This part joins the front corner of a sliding tray to the post of a 19-inch rack and carries the hand screw that locks the tray in. There is one on each side, 4,000 a year in all, and I want a single part number.

Measure from the front edge of the tray's side wall, on its outer face, at mid-height of the rack unit. The post's front face is 2 mm behind that edge. The rack's M6 cage nut is 13.55 mm outboard. The standard panel outline ends 22.3 mm outboard and is 43.65 mm high. Behind the post's face only 6 mm is free beside the wall. The wall is 1.5 mm steel with 3.2 mm holes 12 and 36 mm behind its edge, at mid-height.

The captive M6 screw unit clinches into a 9.5 mm hole in 2 mm sheet. When the loaded rack is jerked at 1.5 g, each ear holds back 210 N.

An angle does the job: one leg along the wall, one face on the post. The screw unit wants 2 mm sheet, and 2 mm also fills the gap between the tray's front edge and the post exactly. The leg then takes 2 of the 6 mm beside the wall, and the rivet heads fit in the rest.

The jerk bends the face about the leg: 210 N x 12.5 mm / (43.65 x 2² / 6) = 90 MPa, which DC01 stands. The leg is 42 mm long, for two rivets 24 mm apart.

Every hole lies on the middle line of the height, so the part turned over is the other hand. It is laser cut and bent once. The ferrule's hole is reamed, because the clinch needs a true size, and stays masked when the part is powder coated.

CAD program (FreeCAD, mm):

```python
"""Ear. Right ear, from the wall's front end; turned over it is the left one. Face: EIA-310, 1U."""

import FreeCAD as App
import Part
from FreeCAD import Vector

PANEL_W = 482.6
PANEL_H = 43.65
POST_X = 465.1 / 2
THICK = 2
RIVET_HOLE, EDGE_R = 3.2, 2
PAN_W = 438
WALL_X = PAN_W / 2
EAR_L = 42
EAR_RIVET_YS = (12, 36)
EAR_FERRULE_HOLE = 9.5

flange = PANEL_W / 2 - WALL_X


def edge_at(shape, x, y, z):
    """The edge whose middle is nearest to the point."""
    return min(shape.Edges, key=lambda e: e.CenterOfMass.distanceToPoint(Vector(x, y, z)))


outline = [(0, 0), (flange, 0), (flange, THICK), (THICK, THICK), (THICK, EAR_L), (0, EAR_L), (0, 0)]
profile = Part.makePolygon([Vector(x, y, -PANEL_H / 2) for x, y in outline])
ear = Part.Face(profile).extrude(Vector(0, 0, PANEL_H))

# Bend: inner radius is the sheet's thickness
ear = ear.makeFillet(2 * THICK, [edge_at(ear, 0, 0, 0)])
ear = ear.makeFillet(THICK, [edge_at(ear, THICK, THICK, 0)])

# Free corners of both legs
corners = []
for z in (-PANEL_H / 2, PANEL_H / 2):
    corners.append(edge_at(ear, flange, THICK / 2, z))
    corners.append(edge_at(ear, THICK / 2, EAR_L, z))
ear = ear.makeFillet(EDGE_R, corners)

holes = [Part.makeCylinder(EAR_FERRULE_HOLE / 2, THICK, Vector(POST_X - WALL_X, 0, 0), Vector(0, 1, 0))]
for y in EAR_RIVET_YS:
    holes.append(Part.makeCylinder(RIVET_HOLE / 2, THICK, Vector(0, y, 0), Vector(1, 0, 0)))
ear = ear.cut(holes)

result = ear
Part.show(result)
```
